This is the lowest piece of a small robot arm: it carries the first joint and lets the supply cable out. 3,000 are needed a year.

Heights are from the sole; the cable leaves at 0°.

- Below: a flat plate with four M6 threads on a 110 mm circle at 45°, 135°, 225° and 315°, and two 5 mm dowels on that circle at 90° and 270°, standing 6 mm proud. The screws go in from above.
- Above: the joint's spigot, 80.96 mm across and 8 mm long, ends at 83.35 mm and must bear there. Screw heads 4 mm high hang below it, within 39 mm across.
- Eight M3 × 8 countersunk screws hold the spigot radially, at height 87.2 mm, the first at 22.5°. A rubber band 8 mm wide covers them, on a seat 86.8 mm across.
- Cable: a gland M16 × 1.5 at height 13 mm; the wires rise to the axis.
- Load: up to 125 N m in any direction.
- Indoors, splashes, wiped daily.

A bolt circle of 110 mm under an 81 mm spigot suggests a cone, and a cone is turned. The base is 128 mm across and 25 mm high; above it the cone narrows to 88 mm below the band's seat.

The M6 heads need a way in from above. Four V-shaped pockets with a 6.5 mm radius cut into the cone down to the base, and leave 4.8 mm of wall to the 88 mm bore. The heads sit in 11 mm counterbores, on seats 19 mm above the sole. At 125 N m a screw pulls up to 125,000 / 110 = 1,140 N.

Higher up, the bore narrows to 76 mm. That leaves a 2.5 mm ledge at the socket's floor, on which the spigot bears, and clears the screw heads.

The gland's thread runs through 19 mm of base wall, midway between two screws. At the thread's mouth a spot face 20 mm across and 1 mm deep gives the collar a flat to seal on: across the collar's 18 mm the round base falls away by 0.6 mm at each side, and would let splashes in. The dowel holes are 5.05 mm, so that the foot lifts off. 6061-T6, anodised, suits turning and wiping.

The part in CadQuery (millimetres):

```python
"""Foot."""

import math
import cadquery as cq

SHOULDER_HEIGHT = 151.85
CLEAR = {2.5: 2.9, 3: 3.4, 4: 4.5, 6: 6.6, 8: 9}
SUNK_HEAD = {2.5: 5.6, 3: 6.72}
GAP = 0.5
SOCKET, SOCKET_WALL, GROOVE, SINK = 8, 3.5, 0.6, 0.05  # socket under the band
LEAD_IN = 0.3

# The large joint module
BARREL = 45  # radius
OUT = 60  # front face to the side port's axis
BAND = 8
SEAM_SCREWS, SEAM_THREAD = 8, 3
NECK = BARREL - 1
SOCKET_R = NECK - SOCKET_WALL
SINK_D = SUNK_HEAD[SEAM_THREAD] + 2 * SINK
SEAM_DEPTH = BAND - SINK_D / 2 - 0.42

FOOT_D, FOOT_RIM, FOOT_BORE, FOOT_BOLT_R, FOOT_BOLT_SEAT = 128, 25, 88, 55, 19  # four M6 on a 110 circle
FOOT_H = SHOULDER_HEIGHT - OUT - GAP
POCKET_APEX, POCKET_R, POCKET_ANGLE, COUNTERBORE = 47.5, 6.5, 112, 11
FOOT_PIN, FOOT_PIN_DEPTH, FOOT_PIN_ANGLES = 5, 7, (90, 270)
BOOT_Z = 13
BOOT_THREAD = 16
BOOT_SPOT_D, BOOT_SPOT = 20, 1  # spot face on the round base, for the gland's collar to seal on


def polar(r, angle):
    return (r * math.cos(math.radians(angle)), r * math.sin(math.radians(angle)))


def circle_of(count, r, start=0.0):
    return [polar(r, start + 360 * k / count) for k in range(count)]


def at_angles(r, angles):
    return [polar(r, angle) for angle in angles]


def seam_hole():
    """A radial screw's countersunk hole through the socket's wall, on the +x side."""
    d, r = CLEAR[SEAM_THREAD] / 2, SINK_D / 2
    head = NECK - GROOVE - SINK
    return (
        cq.Workplane("XZ", origin=(head, 0, FOOT_H - SEAM_DEPTH))
        .polyline([(-SOCKET_WALL, 0), (-SOCKET_WALL, d), (SINK - r + d, d), (SINK, r), (2, r), (2, 0)])
        .close()
        .revolve(360, (0, 0, 0), (1, 0, 0))
    )


FOOT_BOLTS = circle_of(4, FOOT_BOLT_R, 45)
FOOT_PINS = at_angles(FOOT_BOLT_R, FOOT_PIN_ANGLES)
FOOT_OUTSIDE = [
    (NECK - GROOVE, FOOT_H),
    (NECK - GROOVE, FOOT_H - BAND),
    (NECK, FOOT_H - BAND),
    (FOOT_D / 2, FOOT_RIM),
    (FOOT_D / 2, 0.5),
    (FOOT_D / 2 - 0.5, 0),
]
FOOT_INSIDE = [
    (FOOT_BORE / 2 + 0.5, 0),
    (FOOT_BORE / 2, 0.5),
    (FOOT_BORE / 2, 58),
    (SOCKET_R - 2.5, 72),
    (SOCKET_R - 2.5, FOOT_H - SOCKET),
    (SOCKET_R, FOOT_H - SOCKET),
    (SOCKET_R, FOOT_H - LEAD_IN),
    (SOCKET_R + LEAD_IN, FOOT_H),
]


def pocket_corners():
    """A bolt pocket about the +x axis: its mouth's two corners and, between them, the apex."""
    x, y = polar(34, POCKET_ANGLE / 2)
    return [(POCKET_APEX + x, y), (POCKET_APEX, 0), (POCKET_APEX + x, -y)]


pocket = (
    cq.Workplane("XY", origin=(0, 0, FOOT_RIM))
    .polyline(pocket_corners())
    .close()
    .extrude(FOOT_H)
    .edges("|Z")
    .edges("<X")
    .fillet(POCKET_R)
)

foot = (
    cq.Workplane("XZ")
    .polyline(FOOT_OUTSIDE + FOOT_INSIDE)
    .close()
    .revolve(360, (0, 0, 0), (0, 1, 0))
)
for k in range(4):
    foot = foot.cut(pocket.rotate((0, 0, 0), (0, 0, 1), 45 + 90 * k))

foot = (
    foot.copyWorkplane(cq.Workplane("XY", origin=(0, 0, FOOT_RIM)))
    .pushPoints(FOOT_BOLTS)
    .cboreHole(CLEAR[6], COUNTERBORE, FOOT_RIM - FOOT_BOLT_SEAT, FOOT_RIM)
)
foot = (
    foot.copyWorkplane(cq.Workplane("XY"))
    .pushPoints(FOOT_PINS)
    .circle((FOOT_PIN + 0.05) / 2)
    .cutBlind(FOOT_PIN_DEPTH)
)
foot = (
    foot.copyWorkplane(cq.Workplane("YZ", origin=(FOOT_D / 2 + BOOT_SPOT, 0, BOOT_Z)))
    .cboreHole(BOOT_THREAD, BOOT_SPOT_D, 2 * BOOT_SPOT, FOOT_D / 2 - 30 + BOOT_SPOT)  # half of the spot face stands outside the base
)

screw_hole = seam_hole()
for k in range(SEAM_SCREWS):
    foot = foot.cut(screw_hole.rotate((0, 0, 0), (0, 0, 1), 360 * (k + 0.5) / SEAM_SCREWS))

result = foot
```
